Staff see and wipe this panel on the front of a laboratory instrument. Two plate stages travel out through it. x is measured from the cabinet's middle, z from the bench, in mm.
- It fills a recess in the cabinet's front, flush with the face: 5 mm deep, 363 mm wide at the floor, from z 221.5 to the open top edge at z 915, lower corners of 22.5 mm radius.
- The doorway in the recess's floor is 220 x 112 mm, centred on x 0, z 305. Its edges must be hidden.
- The stages pass within x ±96.5 and z 262 to 347.
- A control pod covers x 117 to 221, z 432 to 662. Its cables and switch pass through x 149 to 189, z 470 to 628, and two of its M4 screws at x 141, z 444 and 543.
- Cleaning is with 70% ethanol, at 15 to 30 °C.
- 200 panels a year.

Ethanol decides the plastic: acrylic crazes under it, so the panel is PET. A laser cuts the outline and all openings from 5 mm sheet, which brings the face flush and needs no tool at 200 a year.

The sheet is 360 x 692 mm. That leaves 1.5 mm at the sides and below, enough for its growth of about 692 x 0.00007 x 15 = 0.7 mm over the room's range. The lower corners have a radius of 21 mm, so the gap stays even round them.

The doorway is 202 x 94 mm. It overlaps the opening behind by 9 mm all round and hides its edges. The stages keep 4.5 mm at each side, 4 mm below and 5 mm above.

The pod's passage reaches x 189, but the panel ends at x 180. The cut-out is therefore a notch, open at the panel's edge, and the pod covers it. Two 5.5 mm holes let the pod's M4 screws through.

CAD program (build123d, mm):

```python
"""Panel."""

from functools import cache
from build123d import *

X, Y, Z = Vector(1, 0, 0), Vector(0, 1, 0), Vector(0, 0, 1)
CUT = Mode.SUBTRACT
LOOSE = {3: 4.2, 4: 5.5}  # where bent sheets or castings meet


def pm(half, middle=0):
    return middle - half, middle + half


def grid(us, vs):
    return [(u, v) for u in us for v in vs]


HALF = 269
HEIGHT = 915
PANEL_HALF, PANEL_Z, PANEL_R, PANEL_T = 180, 223, 21, 5
DOORWAY_HALF, DOORWAY_Z = 101, (258, 352)
POD_X = 169
POD_SCREWS = grid(pm(28, POD_X), (444, 543))
POD_WINDOW = pm(20, POD_X), (470, 628)


def on(point, way=Z, across=None):
    return Location(Plane(point, x_dir=across or (Y if way.X else X), z_dir=way))


def rear(points, y):
    return [on((x, y, z), Y) for x, z in points]


def rect(us, vs, r=0, mode=Mode.ADD):
    with Locations((sum(us) / 2, sum(vs) / 2)):
        size = abs(us[1] - us[0]), abs(vs[1] - vs[0])
        RectangleRounded(*size, r, mode=mode) if r else Rectangle(*size, mode=mode)


def upright(y):
    """A sketch plane in x and z; it is extruded toward the front."""
    return Plane.XZ.offset(-y)


def holes(spots, d, depth=None):
    with Locations(*spots):
        Hole(d / 2, depth)


@cache
def make_panel():
    with BuildPart() as p:
        with BuildSketch(upright(PANEL_T)):
            rect(pm(PANEL_HALF), (PANEL_Z, 2 * HEIGHT), PANEL_R)
            rect(pm(HALF), (HEIGHT, 3 * HEIGHT), mode=CUT)
            rect(pm(DOORWAY_HALF), DOORWAY_Z, 8, CUT)
            rect(*POD_WINDOW, 8, CUT)
        extrude(amount=PANEL_T)
        holes(rear(POD_SCREWS[:2], 0), LOOSE[4])
    return p.part


result = make_panel()
```
